We need a sliding end contact for a 30 A midget fuse, 200,000 a year. A spring presses it against the fuse's flat end cap, 10.2 to 10.5 mm across.

Zero is its front stop, the end of a plastic tube with an 11.05 mm bore. The fuse comes through that tube.
- It slides in a plastic bore of 13.4 mm at the back, 13.5 at the front, and moves 5 mm back from zero. There it stops on a shoulder whose opening is 12.2 mm.
- The spring, 11.6 mm outside and 9.2 mm inside, pushes on its back: 20 N at rest, 31 to 37 N with a fuse.
- A copper braid with a 2.8 x 5.5 mm pad is welded to its back inside the spring.

When the fuse clears a short circuit, about 12 kA peak passes. The contact must not lift.

A fault current squeezes through small touching spots and pushes the faces apart. The force falls in proportion to the number of spots that share the current. I estimate 17 N with three at 12 kA, safely under the spring's 31 N; with one it would be about 51 N.

So the disc has three raised points, 0.3 mm high and 1.2 mm across, on a 6.5 mm circle. Three points also always sit firmly on a flat cap.

The disc is 13.2 mm across. It has at least 0.1 mm a side in the bore and overlaps the front stop by about 1 mm and the rear shoulder by 0.5 mm.

Copper ETP suits the current and the braid weld, and tin keeps the surface sound. It is stamped from 1.2 mm strip: the die embosses the points, then blanks the disc. The points stay two thicknesses from the edge, so embossing does not distort the rim.

CAD program (OpenSCAD, mm):

```openscad
// Line contact. z = 0 is the disc's back face and up is towards the fuse.
// At rest the brief's zero, the front stop, is at z = CONTACT_T.

$fn = 96;

BORE_D = 13.4;
CONTACT_D = BORE_D - 0.2;
CONTACT_T = 1.2;
POINTS = 3;  // they share a fault current, which then cannot lift the contact
POINT_D = 1.2;
POINT_H = 0.3;
POINT_CIRCLE = 6.5;
eps = 0.01;

// A 45 degree cone that narrows upwards to POINT_D; its foot reaches eps below z = 0.
module point() {
    translate([0, 0, -eps])
        cylinder(h = POINT_H + eps, r1 = POINT_D / 2 + POINT_H + eps, r2 = POINT_D / 2);
}

module points() {
    for (i = [0 : POINTS - 1])
        rotate([0, 0, 180 + i * 360 / POINTS])
            translate([POINT_CIRCLE / 2, 0, 0])
                point();
}

module contact() {
    difference() {
        union() {
            cylinder(h = CONTACT_T, d = CONTACT_D);
            // raised
            translate([0, 0, CONTACT_T])
                points();
        }
        // sunk
        points();
    }
}

contact();
```
